Please design the cover that closes over a CPU cooler's six heat pipes and takes the mounting screws. Heights are from the processor's lid, x is along the pipes, and the origin is the centre.

- Copper base below: 75 mm long in x, 56 mm wide in y, top at 4.0 mm. It is soldered to your part.
- Pipes: 6 mm, soldered, axes at height 4.5 mm. Each is straight for 43 mm, then bends up at 18 mm radius. The straights centre on x = 0 at y = ±16.25, on x = -10.5 at y = -9.75 and 3.25, and on x = +10.5 at y = -3.25 and 9.75.
- Mounting kit: four M3 screws at x = ±24, y = ±32.5, clamping with 1,300 N in total.
- Fins begin at height 29.5 mm.

Little heat flows here, and it should be light. 20,000 a year.

Little heat passes through the cover, so it is aluminium 6063-T6, 75 x 75 x 8.8 mm. The pipes are parallel, so one extruded section holds the base's recess and all six grooves. It is then sawn, notched, tapped and nickel plated for solder.

The grooves are 6.3 mm in diameter. At axis height the lands between them would be only 0.2 mm thick, so they stop at 6 mm, where they are about 1 mm.

The pipes bend up at different places. A notch 40 mm wide therefore runs in to x = 21.5 on each side, with a deeper step to 11.5 for the shifted pipes.

That leaves 23 mm of width in the middle, 4.35 mm thick over a groove. The clamp's 12 N·m would stress this strip to about 165 MPa on its own, near yield. The cover relies on the solder to share the bending with the base. Each screw has 8.8 mm of thread for 325 N.

CAD program (FreeCAD, mm):

```python
"""Base cover."""

import FreeCAD as App
import Part
from FreeCAD import Vector

BASE_W, BASE_L, BASE_T = 75, 56, 4
COVER_L, COVER_BOTTOM, COVER_TOP = 75, 3.2, 12
COVER_RELIEF, COVER_PLAY, COVER_EDGE = 6, 0.6, 0.4  # the lands between its grooves end here
NOTCH_W, NOTCH_X, NOTCH_R = 40, 21.5, 3  # room for the pipes' bends
DEEP_NOTCH_W, DEEP_NOTCH_X = 20, 11.5
KIT_THREAD = 3  # M3 for the socket's mounting kit, an accessory
KIT_HOLES = [(x, y) for x in (-24, 24) for y in (-32.5, 32.5)]
PIPE_D = 6
PIPE_Z = 4.5
PIPE_PITCH = 6.5
COVER_SEAT = PIPE_D + 0.3
PIPES = [PIPE_PITCH * (i - 2.5) for i in range(6)]  # y


def centred_box(length, width, height, z=0):
    """A box centred on the z axis, standing on z."""
    return Part.makeBox(length, width, height, Vector(-length / 2, -width / 2, z))


def notch_pocket(x, y, width):
    """A pocket open towards +x, its inner corners rounded."""
    length = BASE_W / 2 + 6 - x
    pocket = Part.makeBox(length, width, COVER_TOP, Vector(x, y - width / 2, 0))
    corners = [
        e for e in pocket.Edges
        if e.BoundBox.ZLength > 1 and e.BoundBox.XMax < x + 1
    ]
    return pocket.makeFillet(NOTCH_R, corners)


def cover_notch():
    """The notch on the +x side; the other is the same, turned half round."""
    return notch_pocket(NOTCH_X, 0, NOTCH_W).fuse(
        notch_pocket(DEEP_NOTCH_X, -PIPE_PITCH / 2, DEEP_NOTCH_W)
    )


def pipe_groove(y):
    """A groove along x with a round top, open downwards."""
    x, r = -BASE_W / 2, COVER_SEAT / 2
    left, right = Vector(x, y - r, PIPE_Z), Vector(x, y + r, PIPE_Z)
    arc = Part.Arc(left, Vector(x, y, PIPE_Z + r), right).toShape()
    sides = Part.makePolygon([right, Vector(x, y + r, 0), Vector(x, y - r, 0), left])
    profile = Part.Face(Part.Wire([arc] + sides.Edges))
    return profile.extrude(Vector(BASE_W, 0, 0))


cover = centred_box(BASE_W, COVER_L, COVER_TOP - COVER_BOTTOM, COVER_BOTTOM)
cover = cover.makeFillet(COVER_EDGE, [e for e in cover.Edges if e.BoundBox.XLength > 1])

base = centred_box(BASE_W, BASE_L + COVER_PLAY, BASE_T)
relief = centred_box(BASE_W, 2 * PIPES[-1], COVER_RELIEF)
cover = cover.cut(base)
for y in PIPES:
    cover = cover.cut(pipe_groove(y))
cover = cover.cut(relief)

notch = cover_notch()
cover = cover.cut(notch).cut(notch.rotated(Vector(0, 0, 0), Vector(0, 0, 1), 180))

for x, y in KIT_HOLES:
    cover = cover.cut(Part.makeCylinder(KIT_THREAD / 2, COVER_TOP + 1, Vector(x, y, 0)))

result = cover.removeSplitter()
Part.show(result)
```
